There is an obstacle in the middle of this wheel. It belongs to a servo's second gear stage and turns round a fixed tower, 7 mm across, whose bush ends at height 3.9 above the wheel's lower face.

It is driven by a 13-tooth hardened pinion of module 0.3, 20°, shifted +0.45, at 9.0 mm centres, with teeth up to height 1.8. The ratio is 47:13. Above 1.85, another pinion, 6.55 mm across, turns on that same neighbouring axis.

Its output goes to a shaft on its own axis. From 4.0 to 6.15 that shaft has ten teeth of module 0.3, shifted +0.45, hardened and turned down to 3.3 mm; their roots lie at 2.52 mm. Large wheels on the neighbouring axis turn below -0.45 and above 6.6.

Stall torque is 0.19 N·m. The shaft seats are moulded and scatter slightly. Runs in grease; 20,000 a year.

To reach a shaft above the tower, the wheel becomes a cup: teeth at the rim, a sleeve over the tower, and a roof that grips the shaft.

The teeth carry 0.19/0.00705 = 27 N. On a 1.4 mm face that is 64 MPa, and under 200 MPa at the root. So 42CrMo4 as sold will do, and no hardening can distort the thin cup. It also yields slightly where it is pressed on the hardened shaft.

It is turned from both ends. The bore is 7.5 mm and 4 deep, which leaves 0.25 mm or more round the tower and 0.1 above its bush. The sleeve is 9.8 mm outside, with a 1.15 mm wall, and clears the neighbouring pinion by 0.8.

The 47 hobbed teeth are shifted -0.45 and thinned by 0.03 for the seats' scatter. The roof is 2.15 mm thick. Its broached hole is 0.02 tight on the shaft's tips, and its teeth take the torque.

CAD program (build123d, mm):

```python
"""Second wheel."""

import math
from collections import namedtuple
from build123d import *

LEAD_IN = 0.3
Gear = namedtuple("Gear", "module teeth shift tip")
SMALL_PINION = Gear(0.3, 10, 0.45, 3.76)
SECOND_WHEEL = Gear(0.3, 47, -0.45, 14.43)
PRESSURE_ANGLE, BACKLASH = 20, 0.01  # backlash of each pinion and of the output wheel
WHEEL_BACKLASH = 0.03  # of the first three wheels, which takes up the scatter of the moulded seats
END_PLAY, FACE_GAP = 0.1, 0.45  # the float of each gear either way, and the room between wheels that overlap
EDGE = 0.15  # chamfer of the blanks
SECOND_STUB, SECOND_PILOT = 3.3, 2.7
STUB_PRESS, STUB_PLAY = 0.02, 0.02  # on the tips' diameter, and across a tooth
FIRST_FACE = 1.1
SECOND_FACE = 1.4
OUTPUT_FACE = 4.3
BUSH_H = 2.4
LOWER_BUSH_Z = 22.6
CUP_D, CUP_BORE, CUP_DEPTH = 9.8, 7.5, 4  # second wheel's hub, which covers the tower
FIRST_Z = LOWER_BUSH_Z + BUSH_H + END_PLAY / 2
SECOND_Z = FIRST_Z + FIRST_FACE + FACE_GAP
THIRD_Z = OUTPUT_Z = SECOND_Z + SECOND_FACE + FACE_GAP
CUP_H = OUTPUT_Z + OUTPUT_FACE - SECOND_Z


def polar(radius, degrees):
    return (radius * math.cos(math.radians(degrees)), radius * math.sin(math.radians(degrees)))


def section(points):
    """Half of a turned piece's section, from (radius, z) points."""
    with BuildSketch(Plane.XZ) as half:
        with BuildLine():
            Polyline(points, close=True)
        make_face()
    return half.sketch


def teeth_outline(gear, tip=None, backlash=BACKLASH):
    """Involute teeth with round roots; one tooth lies on +x."""
    alpha, pitch_r = math.radians(PRESSURE_ANGLE), gear.module * gear.teeth / 2
    base_r, root_r = pitch_r * math.cos(alpha), pitch_r + gear.module * (gear.shift - 1.25)
    tip_r = tip / 2 if tip else pitch_r + gear.module * (gear.shift + 1)
    thickness = gear.module * (math.pi / 2 + 2 * gear.shift * math.tan(alpha)) - backlash
    foot_r = max(base_r, root_r + 0.25 * gear.module)
    flank = []
    for k in range(5):
        r = foot_r + (tip_r - foot_r) * (k / 4) ** 1.5
        roll = math.acos(min(1, base_r / r))
        flank.append((r, math.degrees(thickness / (2 * pitch_r) + math.tan(alpha) - alpha - math.tan(roll) + roll)))
    step, foot, land = 360 / gear.teeth, flank[0][1], flank[-1][1]
    with BuildLine() as pitch:
        Spline([polar(r, -half) for r, half in flank])
        ThreePointArc(polar(tip_r, -land), (tip_r, 0), polar(tip_r, land))
        Spline([polar(r, half) for r, half in reversed(flank)])
        ThreePointArc(polar(foot_r, foot), polar(root_r, step / 2), polar(foot_r, step - foot))
    with BuildSketch() as outline:
        make_face([edge.rotate(Axis.Z, k * step) for k in range(gear.teeth) for edge in pitch.edges()])
    return outline.sketch


def cup_blank():
    bore, tip, hub, room = SECOND_PILOT / 2, SECOND_WHEEL.tip / 2, CUP_D / 2, CUP_BORE / 2
    return [(bore, CUP_DEPTH), (room, CUP_DEPTH), (room, EDGE), (room + EDGE, 0), (tip - EDGE, 0), (tip, EDGE), (tip, SECOND_FACE - EDGE),
            (tip - EDGE, SECOND_FACE), (hub, SECOND_FACE), (hub, CUP_H - LEAD_IN), (hub - LEAD_IN, CUP_H), (bore + EDGE, CUP_H), (bore, CUP_H - EDGE)]


def socket_outline(pinion, stub):
    """Toothed hole of a wheel, tight on the tips of its pinion's shortened teeth and free on their flanks."""
    return teeth_outline(pinion, stub - STUB_PRESS, BACKLASH - STUB_PLAY)


with BuildPart() as wheel:
    revolve(section(cup_blank()), Axis.Z)
    extrude(teeth_outline(SECOND_WHEEL, backlash=WHEEL_BACKLASH), CUP_H, mode=Mode.INTERSECT)
    extrude(socket_outline(SMALL_PINION, SECOND_STUB), CUP_H, mode=Mode.SUBTRACT)

result = wheel.part
```
